Eight RJ45 sockets in one plastic housing need a common screen that earths each plug's metal shell. Datum: board's top face, middle of the row, screen's front face; mm.
- Housing: 126.6 wide, y 0.2 to 18.3, z 3.2 to 16.45. It must be held inside.
- Ports at 15.8. Mouth 12 wide, z 5.85 to 12.75; above it a slot 6.3 wide to z 14.3, then 4.06 to the top. Side recesses, 13 across, z 7.8 to 10.8, run to y 6.5.
- Plug shells are about 11.7 wide.
- The front plate's window is 128.4 wide, z 2.9 to 17.2.
- An earthed steel wall has its rear face at y 2.8, above z 17.9, up to 24.9.
- Board: 1.6 thick, 1.6 earth holes at x 0, ±47.4, y 18.45 and x ±63.6, y 7.
- 90,000 a year.

Brass strip of 0.2 folds tightly, springs and solders well once nickel plated. A progressive die makes the open box. The housing goes in, then the rear flap is shut and four lock tabs are folded, two under the housing and two over the flap.

Outside it is 127.4 wide and 13.3 high, which leaves 0.5 to the window all round.

Each port has two tabs, 5.5 long, turned in at 86 degrees from the front. Their tips stand about 11.2 apart, so an 11.7 shell bends each out by some 0.2 into the recess.

Seven leaves, 3 wide and 6.5 long, stand up from the roof between the ports and lean 10.6 degrees forward to the steel wall. At 7 degrees they would just touch it and press with no force, so the die sets their tips 0.4 farther forward, and the wall bends them back by as much when the jack slides into its window. Each then presses with about 1 N, and the some 310 MPa at its root is within what half-hard brass bears.

Five feet, 1.2 wide, go through the board. Soldered, they give a second earth path and hold the jack down.

CAD program (CadQuery, mm):

```python
"""Jack shield. The rear flap and the lock tabs are folded shut once the housing is in."""

from math import cos, radians, sin
import cadquery as cq

PORT_PITCH = 15.8
TRAY_T = 1
WALL_Y = 1.8
EARTH_POSTS = [(i * PORT_PITCH, 24.5) for i in (-3, 0, 3)]
JACK_Z = (3.2, 16.45)
JACK_D = 18.3
TAIL_L = 3
SHIELD_T, SHIELD_W, SHIELD_TOP = 0.2, 127.4, 16.7
CUTOUT_Z, CUTOUT = 5.7, [(13, 12.9), (6.7, 14.7), (4.5, SHIELD_TOP)]  # width and top of each step
TAB_Z, TAB_H, TAB_L, TAB_ANGLE = 9.3, 2.4, 5.5, 86  # a plug's shell bends each tab out 0.2
SHIELD_Z, SHIELD_D, FOOT_W, SIDE_FOOT_Y = JACK_Z[0] + SHIELD_T, JACK_D + SHIELD_T + 0.05, 1.2, 7
LEAF_W, LEAF_L, LEAF_LEAN, LEAF_GAP = 3, 6.5, 10.6, 0.3  # leaves stand up from the roof and press on the earthed steel wall
LEAF_PRESS = 0.4  # the leaves are drawn free: their tips reach this far past the wall's face, which bends them back
LOCK_W, LOCK_L, LOCK_Y = 3, 2.5, 12  # lock tabs fold under the housing and over the rear flap
REAR_FEET = [(x, SHIELD_D - SHIELD_T / 2) for x, _ in EARTH_POSTS]
SIDE_FEET = [(s * (SHIELD_W - SHIELD_T) / 2, SIDE_FOOT_Y) for s in (-1, 1)]
PORTS = [(i - 3.5) * PORT_PITCH for i in range(8)]
WALLS = [x + PORT_PITCH / 2 for x in PORTS[:-1]]


def folded(workplane, middle, t):
    """Section of a sheet of thickness t that is folded along this middle line, always the same way, at an inside radius of one thickness."""
    points = [cq.Vector(*p) for p in middle]
    ways = [(q - p).normalized() for p, q in zip(points, points[1:])]
    turn = 1 if ways[0].cross(ways[1]).z > 0 else -1
    inward = [cq.Vector(-turn * w.y, turn * w.x) for w in ways]

    # centre of each fold, and the directions to it from the start, middle and end of the fold
    folds = []
    for corner, n1, n2 in zip(points[1:-1], inward, inward[1:]):
        centre = corner + (n1 + n2) * (1.5 * t / (1 + n1.dot(n2)))
        folds.append((centre, n1, (n1 + n2).normalized(), n2))

    start, end = inward[0] * (t / 2), inward[-1] * (t / 2)
    p = points[0] - start
    section = workplane.moveTo(p.x, p.y)
    for centre, n1, n, n2 in folds:
        p = centre - n1 * (2 * t)
        section = section.lineTo(p.x, p.y).threePointArc(centre - n * (2 * t), centre - n2 * (2 * t))
    for p in (points[-1] - end, points[-1] + end):
        section = section.lineTo(p.x, p.y)
    for centre, n1, n, n2 in reversed(folds):
        p = centre - n2 * t
        section = section.lineTo(p.x, p.y).threePointArc(centre - n * t, centre - n1 * t)
    p = points[0] + start
    return section.lineTo(p.x, p.y).close()


def slant(start, length, angle):
    """The point that lies this far from another, at this angle."""
    return start[0] + length * cos(radians(angle)), start[1] + length * sin(radians(angle))


def leaf():
    """Middle line of one of the shield's leaves, from its root in the roof."""
    knee = (WALL_Y + TRAY_T + SHIELD_T / 2 - LEAF_PRESS + LEAF_L * sin(radians(LEAF_LEAN)), SHIELD_TOP - SHIELD_T / 2)
    return [(knee[0] - 3 * SHIELD_T, knee[1]), knee, slant(knee, LEAF_L, 90 + LEAF_LEAN)]


t, a = SHIELD_T, radians(TAB_ANGLE)
side, top, rear = (SHIELD_W - t) / 2, SHIELD_TOP - t / 2, SHIELD_D - t / 2

# front and sides
shield = folded(
    cq.Workplane("XY", origin=(0, 0, SHIELD_Z)),
    [(side, JACK_D), (side, t / 2), (-side, t / 2), (-side, JACK_D)],
    t,
).extrude(SHIELD_TOP - 3 * t - SHIELD_Z)

# front, roof and rear flap
shield = shield.union(
    folded(
        cq.Workplane("YZ"),
        [(t / 2, SHIELD_Z), (t / 2, top), (rear, top), (rear, SHIELD_Z)],
        t,
    ).extrude(SHIELD_W / 2 - 3 * t, both=True)
)

# lock tabs
for workplane, root, corner in (
    (cq.Workplane("XZ", origin=(0, LOCK_Y, 0)), TAB_Z, JACK_Z[0] - t / 2),
    (cq.Workplane("XY", origin=(0, 0, TAB_Z)), LOCK_Y, SHIELD_D + 0.75 * t),
):
    lock = folded(workplane, [(side, root), (side, corner), (side - LOCK_L, corner)], t).extrude(LOCK_W / 2, both=True)
    shield = shield.union(lock).union(lock.mirror("YZ"))

for w, z in CUTOUT:
    shield = shield.cut(
        cq.Workplane("XZ")
        .pushPoints([(x, (CUTOUT_Z + z) / 2) for x in PORTS])
        .rect(w, z - CUTOUT_Z)
        .extrude(-3 * t)
    )

# tabs that rub on the plug's shell
root = CUTOUT[0][0] / 2
tab = [(root, 0), (root - 2 * t, 0), (root - 2 * t - TAB_L * cos(a), TAB_L * sin(a))]
for port in PORTS:
    for s in (-1, 1):
        shield = shield.union(
            folded(
                cq.Workplane("XY", origin=(port, t / 2, TAB_Z)),
                [(s * x, y) for x, y in tab],
                t,
            ).extrude(TAB_H / 2, both=True)
        )

# leaves, each in its own opening in the roof
shield = shield.cut(
    cq.Workplane("XY", origin=(0, leaf()[0][0], top - t))
    .pushPoints([(x, 0) for x in WALLS])
    .box(LEAF_W + 2 * LEAF_GAP, LEAF_L + 2 * t + LEAF_GAP, 2 * t, centered=(True, False, False))
)
for x in WALLS:
    shield = shield.union(
        folded(cq.Workplane("YZ", origin=(x, 0, 0)), leaf(), t).extrude(LEAF_W / 2, both=True)
    )

# feet
for feet, w, d in ((REAR_FEET, FOOT_W, t), (SIDE_FEET, t, FOOT_W)):
    shield = shield.union(
        cq.Workplane("XY", origin=(0, 0, -TAIL_L))
        .pushPoints(feet)
        .rect(w, d)
        .extrude(SHIELD_Z + TAIL_L)
    )

result = shield
```
